A flat ring on which brushes run, so that welding current passes a slowly turning joint.

- It carries 800 A without a break, at about 1 rpm or less.
- Two round brushes, 45 in diameter, press on it with their centres 135 mm from the axis.
- It lies flat on a plate. In one of its two places a flange 130 in diameter stands inside it.
- There the current leaves through two studs, 20 in diameter with M8 threads, on a radius of 92 at 180 and 240 degrees.
- Nothing may stand above the running face.
- Copper dust and warm air surround it.
- 40 a year.

Copper is chosen because current must spread through the ring from two brushes to a few screws with little heat. The brushes sweep radii from 112.5 to 157.5 mm, so the ring reaches out to 160. Its bore is 150, which leaves 10 mm round the flange inside.

Six countersunk M8 holes lie on the 92 mm radius, evenly spaced so that two of them meet the studs. Their 19 mm countersinks end 11 mm short of the brushes' path, and the heads lie below the surface.

The ring is 8 mm thick. A countersink takes 5, and 3 remain under it. Even at a hole the section is about 580 mm2, or 1.4 A/mm2 if all the current went one way round. It is laser-cut, drilled in a jig and left bright.

CAD program (build123d, mm):

```python
"""Contact track."""

import math
from typing import NamedTuple
from build123d import *

def sin(degrees):
    return math.sin(math.radians(degrees))


def cos(degrees):
    return math.cos(math.radians(degrees))


def tan(degrees):
    return math.tan(math.radians(degrees))


def circle(r, angles, centre=(0, 0)):
    return [(centre[0] + r * cos(a), centre[1] + r * sin(a)) for a in angles]


def spaced(count, start=0):
    return [start + 360 * k / count for k in range(count)]


TRACK_IN = 75
TRACK_OUT = 160
TRACK_T = 8
TRACK_SCREWS = circle(92, spaced(6, 180))
CLEARANCE = {4: 4.5, 5: 5.5, 6: 6.6, 8: 9, 10: 11, 12: 13.5, 14: 15.5, 16: 17.5}


class Holes(NamedTuple):
    """Like holes in one face, whose normal points out of the metal; depth is that of the full diameter."""

    face: Plane
    at: list
    d: float
    depth: float
    thread: float = 0
    thread_l: float = 0
    counterbore: tuple = ()
    countersink: float = 0
    reamed: bool = False
    fine_pitch: float = 0


def top(z):
    return Plane.XY.offset(z)


def seen_from(face, at):
    return [(x, -y) for x, y in at] if face.z_dir.Z < -0.99 else list(at)


def clear(face, at, d, thickness, **more):
    return Holes(face, seen_from(face, at), CLEARANCE[d], thickness + 1, **more)


TRACK_HOLES = [clear(top(TRACK_T), TRACK_SCREWS, 8, TRACK_T, countersink=19)]


def section(*profile):
    """A half section of (radius, z) points, for a revolve about z."""
    with BuildSketch(Plane.XZ) as sketch:
        Polygon(*profile, align=None)
    return sketch.sketch


def drill(groups):
    for holes in groups:
        r = holes.d / 2
        mouth = [(r, 0)]
        if holes.thread:
            mouth = [(holes.thread / 2, 0), (holes.thread / 2, -holes.thread_l), (r, -holes.thread_l)]
        elif holes.counterbore:
            mouth = [(holes.counterbore[0] / 2, 0), (holes.counterbore[0] / 2, -holes.counterbore[1]), (r, -holes.counterbore[1])]
        elif holes.countersink:
            mouth = [(holes.countersink / 2, 0), (r, r - holes.countersink / 2)]
        with BuildPart(mode=Mode.PRIVATE) as tool:
            revolve(section((0, 0), *mouth, (r, -holes.depth), (0, -holes.depth - r / tan(59))), Axis.Z)
        with Locations(*[holes.face.location * Pos(x, y) for x, y in holes.at]):
            add(tool.part, mode=Mode.SUBTRACT)


with BuildPart() as track:
    with BuildSketch():
        Circle(TRACK_OUT)
        Circle(TRACK_IN, mode=Mode.SUBTRACT)
    extrude(amount=TRACK_T)
    drill(TRACK_HOLES)

result = track.part
```
